This short upright holds the track tensioner on each side of a tracked teaching robot.

Measure from its lower end and its centre line. Two M4 bolts, 16 mm apart and 4 mm up, pass through it and clamp it between the chassis and a side frame; there is up to 10 mm of room between them. On its outer face lies the tensioner, a flat bar 4 mm thick and 10 mm wide. Two M4 x 10 screws on the centre line hold the bar, 14 and 22 mm up at its lowest. The bar must slide up 6 mm and lock anywhere. Use standard M4 nuts, 7 mm across flats and 3.2 mm high; no spanner can reach them.

The track pulls the bar down with up to 14 N, 23 mm outside that face. Pupils also bolt this piece end-on in other builds, with two M4 screws 16 mm apart. Yearly need: 10,000.

A clamp that slides, with nuts nobody can hold, calls for a nut way along the whole piece. That is a constant section, so it is extruded in 6063-T6, sawn to 32 mm, drilled, tapped and anodised.

The section is 24 x 8 mm. Its way is 7.3 mm wide and 3.5 mm high, so a 7 mm nut slides but cannot turn. A 4.4 mm slot opens it to the outer face between lips 1.5 mm thick. The slot goes on to 6.6 mm deep because an M4 x 10 screw through a 4 mm bar reaches 6 mm in.

The load's 14 x 23 = 322 N·mm pries on the upper screw, about 13 mm above the bar's end: some 25 N on the lips.

At full travel the upper screw stands 28 mm up, still inside the length. Cross holes of 4.2 mm sit at ±8 mm, every 8 mm. Two 3.3 mm ports run the length in the same places and are tapped M4, 10 mm deep, at one end.

The part in build123d (millimetres):

```python
"""Slotted beam."""

from math import radians, tan
from build123d import *

UP = (Align.CENTER, Align.CENTER, Align.MIN)
SIDES = (-1, 1)
GRID = 8
HOLE = 4.2
M4 = 4
M4_CORE = 3.3
SLOTTED_W = 24
SLOTTED_T = 8
SLOTTED_R = 0.5
POST_L = 32
SLOT_W, SLOT_DEPTH, SLOT_LIP, NUT_WAY_W, NUT_WAY_H = 4.4, 6.6, 1.5, 7.3, 3.5  # way for ISO 4032 M4 nuts
PORT_THREAD = 10


def post(x, y, d, z0, z1, draft=0):
    """A round post, d across at z0, that narrows toward z1 by its draft."""
    narrow = d - 2 * abs(z1 - z0) * tan(radians(draft))
    with BuildPart() as body:
        with Locations((x, y, min(z0, z1))):
            Cone(*(d / 2, narrow / 2)[:: 1 if z1 > z0 else -1], abs(z1 - z0), align=UP) if draft else Cylinder(d / 2, abs(z1 - z0), align=UP)
    return body.part


def slotted_section():
    """The extrusion: a nut way that opens to -y, and two screw ports."""
    face = -SLOTTED_T / 2
    with BuildSketch() as section:
        Rectangle(SLOTTED_W, SLOTTED_T)
        with Locations((0, face)):
            Rectangle(SLOT_W, SLOT_DEPTH, align=(Align.CENTER, Align.MIN), mode=Mode.SUBTRACT)
        fillet(section.vertices().filter_by(lambda v: abs(v.Y) == SLOTTED_T / 2), SLOTTED_R)
        with Locations((0, face + SLOT_LIP + NUT_WAY_H / 2)):
            Rectangle(NUT_WAY_W, NUT_WAY_H, mode=Mode.SUBTRACT)
        with GridLocations(2 * GRID, 0, 2, 1):
            Circle(M4_CORE / 2, mode=Mode.SUBTRACT)
    return section.sketch


def slotted_holes(length):
    return [(x * GRID, GRID / 2 + k * GRID) for x in SIDES for k in range(length // GRID)]


length = POST_L

with BuildPart() as beam:
    extrude(slotted_section(), length)
    for x in SIDES:
        add(post(x * GRID, 0, M4, 0, PORT_THREAD), mode=Mode.SUBTRACT)
    with BuildSketch(Plane.XZ):
        with Locations(*slotted_holes(length)):
            Circle(HOLE / 2)
    extrude(amount=SLOTTED_T, both=True, mode=Mode.SUBTRACT)

result = beam.part
```
